A 53 kg single-cylinder diesel running at 3,600 rpm needs a seat on a tracked machine's chassis, 300 a year. With x forward, y from the centre plane and z from the ground, the seat bridges two rails, 40 wide at y ±220, whose tops lie at z 195, and holds the engine's four M10 feet at x -335 and -190, y ±135, with their soles at z 235; two 8 mm stiffening ribs stand under it at y ±160, and a starting battery is held down by M8 bolts at x -328 and -130, y -224. Jolts reach 3 g, the engine shakes it at 60 Hz, a bulkhead's rear face stands at x -84, the engine's fan cowl begins at x -365 and hangs down to z 227 behind the seat, and the track units leave y ±290 free.

The feet must stand 40 mm above the rails, and the seat mustn't flap at 60 Hz. A flat plate on packers would be soft between the rails.

I fold 5 mm S235 into a channel with its flanges down. The two 40 mm flanges stand across the rails and are welded there, so they set the height and stiffen the front and rear edges. The ribs fit between the flanges close to the engine's feet, where the shaking enters.

The bed is 266 mm long, from x -362 to -96, which leaves 12 mm to the bulkhead and 3 mm to the fan cowl. It is 520 mm wide, enough to cover both rails and to carry the battery's bolts at y -224.

The blank is laser-cut and needs two folds. The six holes, 11 mm for the feet and 9 mm for the battery, are all in the flat top.

The part in CadQuery (millimetres):

```python
"""Engine bed."""

import cadquery as cq

SIDES = (-1, 1)  # right, left
CROSS_TUBE = (60, 40)
CROSS_TUBE_Z = 135
RAIL = 40
RAIL_TOP = CROSS_TUBE_Z + CROSS_TUBE[1] / 2 + RAIL
BED_X, BED_W, BED_T, BED_Z = (-362, -96), 520, 5, 235
ENGINE_X = -160
ENGINE_FEET = [(x, y) for x in (-175, -30) for y in (-135, 135)]
START_BATTERY, START_AT = (181, 77, 165), (-229, -210)
START_BOLT = 8.2
START_STRAP_Y = -14
CLEAR = {4: 4.5, 5: 5.5, 6: 6.6, 8: 9, 10: 11, 12: 12.5, 16: 16.5}

START_BOLTS = [(START_AT[0] + i * (START_BATTERY[0] / 2 + START_BOLT), START_AT[1] + START_STRAP_Y) for i in SIDES]


def rounded_block(length, height, radius):
    """A block standing on the rails, its two long top edges rounded."""
    return (
        cq.Workplane("XY", origin=(sum(BED_X) / 2, 0, RAIL_TOP))
        .box(length, BED_W, height, centered=(True, True, False))
        .edges("|Y and >Z")
        .fillet(radius)
    )


length, height = BED_X[1] - BED_X[0], BED_Z - RAIL_TOP
bed = rounded_block(length, height, 2 * BED_T).cut(rounded_block(length - 2 * BED_T, height - BED_T, BED_T))

result = (
    bed.copyWorkplane(cq.Workplane("XY", origin=(0, 0, BED_Z)))
    .pushPoints([(ENGINE_X + x, y) for x, y in ENGINE_FEET])
    .hole(CLEAR[10], BED_T)
    .copyWorkplane(cq.Workplane("XY", origin=(0, 0, BED_Z)))
    .pushPoints(START_BOLTS)
    .hole(CLEAR[8], BED_T)
)
```
